A small block has to press on the flat top of a mains plug and hold it in a steel band. A screw drives it along an axis that rises 25° from the plug's top toward the user.

Taking that axis as datum, in mm:
- The screw's 3 mm shoulder pushes the block. Its 2 mm point passes through and turns in it. A clip on the point leaves 5.1 between shoulder and clip, and pulls the block back.
- A ramp parallel to the axis lies 4.1 above it and takes the reaction.
- Free to the sides: 4.8 and 4.1.
- Drawn back, the block's middle on the axis is 4.13 above the band's inner face, and the block must clear that face by 0.5. From there it travels 9.5.
- Plug tops lie 0.4 to 2.4 inside that face.

The screw pushes with up to 200 N. Indoor use; 8,000 pieces a year.

The block slides along the axis but must meet the plug flat, so its top is parallel to the axis and its sole slants by 25°. Everything else is square. That suits flat bar in S235 steel, sawn with one slanted cut, drilled and blackened.

It is 5 mm long, 0.1 less than the space between shoulder and clip, and 6 mm wide. The top is 4 mm above the axis, 0.1 under the ramp. The sole clears the band by 0.7 mm when drawn back. The travel lowers it by 9.5 × sin 25° = 4.0 mm, so it reaches 3.3 mm inside, past the lowest plug.

The hole is 2.1 mm for the turning point. That leaves the shoulder a ring of 3.6 mm², which 200 N loads to 55 MPa.

The model, in CadQuery:

```python
"""Clamp wedge. The clamp screw pushes it down the ramp onto the plug, and so the plug into the inlet."""

import math
import cadquery as cq

CLAMP_T = 1.2
CLAMP_H = 34
CLAMP_SEAT = (7.5, 22, 18)
RAMP = 25
WEDGE_W = 6
WEDGE_L = 5
WEDGE_TOP = 4
WEDGE_PARK = 0.7
WEDGE_HOLE = 2.1
COLLAR_H = 1.2
SLOPE, ON_RAMP = math.radians(RAMP), cq.Location(CLAMP_SEAT, (-RAMP, 0, 0))


def on_cheek(y, z):
    return (ON_RAMP * cq.Location((0, y, z))).toTuple()[0][1:]


WEDGE_PARKED = -CLAMP_T - COLLAR_H - WEDGE_L / 2
WEDGE_SOLE = (CLAMP_H / 2 - CLAMP_T + WEDGE_PARK - on_cheek(0, WEDGE_PARKED)[0]) / math.cos(SLOPE)

z, rise = WEDGE_L / 2, WEDGE_L / 2 * math.tan(SLOPE)
wedge = (
    cq.Workplane("YZ")
    .polyline([(WEDGE_TOP, -z), (WEDGE_TOP, z), (WEDGE_SOLE - rise, z), (WEDGE_SOLE + rise, -z)])
    .close()
    .extrude(WEDGE_W / 2, both=True)
    .copyWorkplane(cq.Workplane("XY", origin=(0, 0, z)))
    .hole(WEDGE_HOLE)
)

result = wedge
```
